- Floor of a small battery pack. It carries the circuit board and the cell, and only a screwdriver may open it.
- Datum: middle of the pack's underside, z up. The lamp's base lies just below z = 0.
- The housing's opening is 36.8 x 84.8 mm. Above z = 6.3 its inside narrows to 20.7 mm across x. Round bosses of 7.4 mm come down to z = 0 at (±16, ±8) and (±16, ±40).
- Screw bosses end at z = 3.2 at (±16, ±24). Screws: 2.2 mm, heads 4.2 x 1.8 mm.
- Rim notches at the -y end: 3.5 mm wide at x = ±10.3, 8.4 mm at 0, the last a channel for the outlet's socket that leaves 0.95 mm of the wall outside it. At the +y end: 7.8 mm at -6.4, 2.4 mm at 0.9, 4.8 mm at 7.3, with a charging socket, its lamp and a switch above z = 3.6.
- Board: 24 mm wide, underside z = 2.4, notched 1.8 mm wide at y = ±17 from x = ±5.7 outward.
- Cell: 18.4 mm, 45 g, axis z = 20.3.
- Load: 19 N on each of two screws.
- 10,000 a year, indoors.

A flat plate that drops inside the rim leaves the pack's underside level, so it can sit straight on the base. It is 36.5 x 84.5 mm, 1.2 mm thick, in ABS, with every feature along the pull of a two-plate mould.

The screw heads must not touch the base. Each sits in a well 2 mm deep, which leaves the 1.8 mm head 0.2 mm inside. The plate is raised locally so that 1.2 mm of material remains under the head, and this pad meets the housing's boss at z = 3.2.

Six low ribs hold the board at z = 2.4, clear of the floor. Four posts rise through the board's notches and cup the cell at a radius of 9.35 mm, 0.15 mm clear, so its weight never rests on the board.

Cut-outs pass the eight pin bosses. Tabs fill the lower part of the rim's notches, and those at the +y end stop at z = 3.4, just under the charging socket, its lamp and the switch.

CAD program (build123d, mm):

```python
"""Pack cover."""

import math
from build123d import *

PITCH = 8
BEAM_T = 7.8
DRAFT = 0.5
WALL = 1.5
RIB = 1
CLEAR_D = 2.4
WELL_D = 4.6
PACK_L = 87.8
PACK_W = 39.8
WING_X = 2 * PITCH
PACK_PINS = [(sx * WING_X, sy * y) for sx in (-1, 1) for sy in (-1, 1) for y in (PITCH, 5 * PITCH)]
PACK_SCREW_Y, PACK_SCREW_Z = 3 * PITCH, 2
PACK_SCREWS = [(sx * WING_X, sy * PACK_SCREW_Y) for sx in (-1, 1) for sy in (-1, 1)]
COVER_W, COVER_L, COVER_T = PACK_W - 2 * WALL - 0.3, PACK_L - 2 * WALL - 0.3, 1.2
TAB_X, TAB_W = 10.3, 3.2                     # the cover's tabs, in notches of the shell's rim
CHANNEL_W, CHANNEL_WALL = 8.4, 0.95          # the outlet's socket rises in a channel of the wall, so that its plug stands 1 proud
POWER_W = 24
POWER_T = 1.2
POWER_Z = 2.4
POWER_TOP = POWER_Z + POWER_T
CLAMP_Y = (-30, 0, 30)                       # ribs that hold the board
CELL_D = 18.4
CELL_L = 65
CELL_Z = 20.3
CRADLE_Y, CRADLE_X, CRADLE_W, CRADLE_T, CRADLE_PLAY = (-17, 17), 6, 4.2, 1.4, 0.15
USB_AT, USB_W, USB_H, CHARGE_LAMP = (-6.4, 40.4), 7.5, 2.6, (0.9, 40.7)
SWITCH_AT = (7.3, 38.4)
SWITCH_W = 5.8
KNOB_W = 4.4
CUT = Mode.SUBTRACT
BOTH = (-1, 1)


def pads(z, width, height, spots=((0, 0),), radius=0):
    """A sketch of rectangles at height z."""
    with BuildSketch(Plane.XY.offset(z)) as sketch:
        with Locations(*spots):
            RectangleRounded(width, height, radius) if radius else Rectangle(width, height)
    return sketch.sketch


def discs(z, diameter, spots=((0, 0),)):
    """A sketch of circles at height z."""
    with BuildSketch(Plane.XY.offset(z)) as sketch:
        with Locations(*spots):
            Circle(diameter / 2)
    return sketch.sketch


def taper(sketch, amount, angle=DRAFT, mode=Mode.ADD):
    """A drafted extrusion that narrows away from its sketch, upward or downward."""
    faces = [f if f.normal_at().Z * amount > 0 else -f for f in sketch.faces()]
    return extrude(faces, abs(amount), taper=angle, mode=mode)


TABS = [(s * TAB_X, -PACK_L / 2) for s in BOTH]
END_NOTCHES = [(USB_AT[0], USB_W + 0.3, USB_H + 0.1), (CHARGE_LAMP[0], 2.4, 1.5), (SWITCH_AT[0], KNOB_W + 0.4, (SWITCH_W + KNOB_W) / 2 + 0.2)]


def cover_wells():
    """Room for the screws' heads, open to the cover's edge."""
    with BuildPart() as wells:
        extrude(pads(0, 2 * WELL_D, WELL_D, [(x + math.copysign(WELL_D / 2, x), y) for x, y in PACK_SCREWS], 2), PACK_SCREW_Z)
    return wells.part


with BuildPart() as piece:
    extrude(pads(0, COVER_W, COVER_L), COVER_T)
    extrude(pads(0, 2 * PITCH, BEAM_T, [(x + math.copysign(4.1, x), y) for x, y in PACK_PINS], 1), COVER_T, mode=CUT)
    extrude(pads(0, TAB_W, 2, [(x, y - math.copysign(1.7, y)) for x, y in TABS]), COVER_T)
    extrude(pads(0, CHANNEL_W - 0.3, 2, [(0, CHANNEL_WALL + 1.15 - PACK_L / 2)]), COVER_T)
    for x, notch, _ in END_NOTCHES:
        extrude(pads(0, notch - 0.3, 3, [(x, PACK_L / 2 - 1.6)]), COVER_T)
        extrude(pads(COVER_T, notch - 0.3, 1.4, [(x, PACK_L / 2 - 0.8)]), POWER_TOP - 0.2 - COVER_T)
    extrude(pads(COVER_T, 5.8, WELL_D + 2 * COVER_T, [(math.copysign(COVER_W / 2 - 2.9, x), y) for x, y in PACK_SCREWS], 0.5), PACK_SCREW_Z)
    add(cover_wells(), mode=CUT)
    extrude(discs(0, CLEAR_D, PACK_SCREWS), BEAM_T, mode=CUT)
    # ribs under the board, and the lower half of the cell's cradle
    extrude(pads(COVER_T, 5, RIB, [(s * (POWER_W / 2 - 2.5), y) for s in BOTH for y in CLAMP_Y]), POWER_Z - COVER_T)
    taper(pads(COVER_T, CRADLE_W, CRADLE_T, [(s * (CRADLE_X + CRADLE_W / 2), y) for s in BOTH for y in CRADLE_Y]), CELL_Z - 4 - COVER_T)
    with Locations((0, 0, CELL_Z)):
        Cylinder(CELL_D / 2 + CRADLE_PLAY, CELL_L, rotation=(90, 0, 0), mode=CUT)

result = piece.part
```
